The rear face of our robot's elbow housing carries a belt drive and wiring, which stand uncovered. It must be closed against spatter and dust, yet come off for service.

Take the roll axis on the housing's rear face as datum; x left, y up. The housing's rounded rim spans x −65 to 111 and y −50 to 91. Below y −46 its face is left as cast and lies 0.6 mm deeper. Three posts with M5 threads end 90 mm behind the face, at (−34, 30), (24, 64) and (28, −29). A motor 60 mm square is centred on (67.3, 16.8). Behind its flange the corners are notched, which leaves 36 mm of each side. From 95 mm behind the face it narrows to a 58 mm round end, which runs on to 151 mm and may stand out into the air to cool. A foam strip will seal round it.

Leads leave by a grommet for a 26 mm hole in a 4 mm wall, at (−26, 4). People will lean on it and knock it. 400 per year.

Hot spatter and knocks speak for metal, and 400 a year is too few to repay a moulding or die-casting tool. So this is a sand casting in A356 with 4 mm walls, painted.

It is a shell 104 mm deep. It continues the housing's rim and draws in to 168 × 130 at the back, with the rear edge rounded 12 mm, so it leaves the sand easily and has no sharp corner to catch. Only the rim, the screw seats and the holes are machined.

Three bosses inside land on the posts. The M5 screws go in from behind with their heads sunk, so no flange is needed round the rim. They press on the posts and not on the rim, so the rim must be set in a bead of liquid gasket, which also fills the 0.6 mm gap along the bottom. The motor's round end passes a 62 mm hole, which leaves 2 mm all round for the foam. The 26 mm grommet hole is bored through the rear wall.

The motor sets the size of that rounding: 95 mm behind the face, the edge of its square body comes close to the rounded inside. With 18 mm outside and 14 mm inside it would clear by only 1 mm, and a sand casting can be out by more. With 12 and 8 it clears by 3.5 mm.

CAD program (CadQuery, mm):

```python
"""Elbow cover. Here x points forward, y left and z up. The brief's datum lies at (56, 0, 130): its x is y here, and its y is z - 130."""

import math
import cadquery as cq


def polar(radius, degrees):
    return radius * math.cos(math.radians(degrees)), radius * math.sin(math.radians(degrees))


def belt_centres(pitch, length, small, large):
    """Centre distance of two pulleys under a stock belt."""
    free = length - pitch * (small + large) / 2
    return (free + math.sqrt(free**2 - 2 * (pitch * (large - small) / math.pi) ** 2)) / 4


CLEARANCE = 5.5
CAP_HEAD = 8.5  # ISO 4762
STOCK = 3  # half the height that is cleared in facing; this casting carries 2 on its rim and bosses
OFFSET = 130
ELBOW_REAR = 56
COVER_REAR = -48
REAR_COVER_ROWS = [(COVER_REAR, 84, 214, -107, 61, 3.4), (5, 82, 219, -109, 63, 3.4), (ELBOW_REAR + 2, 80, 221, -111, 65, 3.4)]
J4_BELT = 290
J4_SPAN = belt_centres(5, J4_BELT, 24, 36)
J4_LEAN = 14
J4_MOTOR_AT = (polar(J4_SPAN, J4_LEAN)[0], OFFSET + polar(J4_SPAN, J4_LEAN)[1])
COVER_POSTS = [(-34, 160), (24, 194), (28, 101)]
COVER_POST = 90
POST_FACE = ELBOW_REAR - COVER_POST
SCREW_GRIP = 8
MOTOR_WAY = (62, 16)  # diameter, depth
GROMMET_AT = (-26, 134)
GROMMET_WAY = (26, 5)  # passes the plugs of the leads
COVER_WALL = 4

SIDEWAYS = cq.Plane.named("XZ")  # sketches in x and z; both halves are drafted away from this plane


def section(x, y0, y1, z0, z1, power, slope):
    """The outline across x, widest at z = 0. Fullness (power): 2 is an ellipse, 6 nearly square. Both halves lean in by the draft."""
    y, half, edges = (y0 + y1) / 2, (y1 - y0) / 2, []
    for high in (z1, z0):
        lean = slope * abs(high)
        turns = [k * math.pi / 400 for k in range(401)]
        rise = [math.sin(t) ** (2 / power) if 0 < k < 400 else 0 for k, t in enumerate(turns)]
        fine = [
            cq.Vector(x, y + (half - lean * r) * math.copysign(abs(math.cos(t)) ** (2 / power), math.cos(t)), high * r)
            for t, r in zip(turns, rise)
        ]
        run = [0]
        for a, b in zip(fine, fine[1:]):
            run.append(run[-1] + (b - a).Length)
        points = [fine[0]]
        for k in range(1, 16):
            s = run[-1] * k / 16
            i = sum(r <= s for r in run) - 1
            points.append(fine[i] + (fine[i + 1] - fine[i]) * ((s - run[i]) / (run[i + 1] - run[i])))
        points.append(fine[-1])
        ways = [cq.Vector(0, -lean, way * high).normalized() * (run[-1] / 16) for way in (1, -1)]
        edges.append(cq.Edge.makeSpline(points, tangents=ways, parameters=[float(k) for k in range(17)], scale=False))
    return cq.Wire.assembleEdges(edges)


def even(rows, count):
    """Rows at even steps, on curves that pass through the given ones and never overshoot them."""
    steps = [math.hypot(b[0] - a[0], max(abs(v - u) for u, v in zip(a[1:5], b[1:5]))) for a, b in zip(rows, rows[1:])]
    rates = [[(v - u) / h for u, v in zip(a, b)] for a, b, h in zip(rows, rows[1:], steps)]
    slopes = [rates[0], *([2 * p * q / (p + q) if p * q > 0 else 0 for p, q in zip(a, b)] for a, b in zip(rates, rates[1:])), rates[-1]]
    for i in range(count):
        s, k = i * sum(steps) / (count - 1), 0
        while k < len(steps) - 1 and s > steps[k]:
            s, k = s - steps[k], k + 1
        t, h = s / steps[k], steps[k]
        yield [(1 + 2 * t) * (1 - t) ** 2 * a + t * (1 - t) ** 2 * h * p + t * t * (3 - 2 * t) * b + t * t * (t - 1) * h * q
               for a, b, p, q in zip(rows[k], rows[k + 1], slopes[k], slopes[k + 1])]


def lofted(rows, edge, count):
    """A smooth solid along x through rows (x, y0, y1, z0, z1, fullness); edge rounds its first end."""
    x, y0, y1, z0, z1, full = rows[0]
    arc = [(edge - along, edge - across) for along, across in (polar(edge, a) for a in (0, 18, 36, 54, 72, 90))]
    rows = [(x + dx, y0 + d, y1 - d, z0 + d, z1 - d, full) for dx, d in [(0, 0.88 * edge), *arc[1:]]] + rows[1:]
    place = cq.Location(SIDEWAYS)
    wires = [section(*r, math.tan(math.radians(2))).moved(place) for r in even(rows, count)]
    return cq.Workplane(obj=cq.Solid.makeLoft(wires))


def rods(x0, x1, d, spots):
    """Cylinders along x, from x0 to x1, at (y, z) spots."""
    return cq.Workplane("YZ", origin=(x0, 0, 0)).pushPoints(spots).circle(d / 2).extrude(x1 - x0)


def elbow_cover_outside():
    return lofted(REAR_COVER_ROWS, 12, 24)  # a wider rounding would crowd the motor's square body


def elbow_cover_core():
    wall = COVER_WALL
    core = lofted([(x + wall, y0 + wall, y1 - wall, z0 + wall, z1 - wall, n) for x, y0, y1, z0, z1, n in REAR_COVER_ROWS], 12 - wall, 24)
    for y, z in COVER_POSTS:
        core = core.cut(cq.Workplane(obj=cq.Solid.makeCone(7, 8, 13, cq.Vector(POST_FACE + 2, y, z), cq.Vector(-1, 0, 0))))
    return core


cover = elbow_cover_outside().cut(elbow_cover_core())

# machined rim and post faces
cover = cover.cut(rods(ELBOW_REAR, ELBOW_REAR + 2 * STOCK, 300, [(20, 150)]))
cover = cover.cut(rods(POST_FACE, POST_FACE + 4, 16, COVER_POSTS))

# ways for the motor and the grommet
for spot, (d, depth) in ((J4_MOTOR_AT, MOTOR_WAY), (GROMMET_AT, GROMMET_WAY)):
    cover = cover.cut(rods(COVER_REAR - 0.5, COVER_REAR + depth, d, [spot]))

# clearance holes with counterbores
head_seat = POST_FACE - SCREW_GRIP
cover = cover.cut(rods(head_seat, POST_FACE, CLEARANCE, COVER_POSTS))
cover = cover.cut(rods(head_seat - 8, head_seat, CAP_HEAD + 1, COVER_POSTS))

result = cover
```
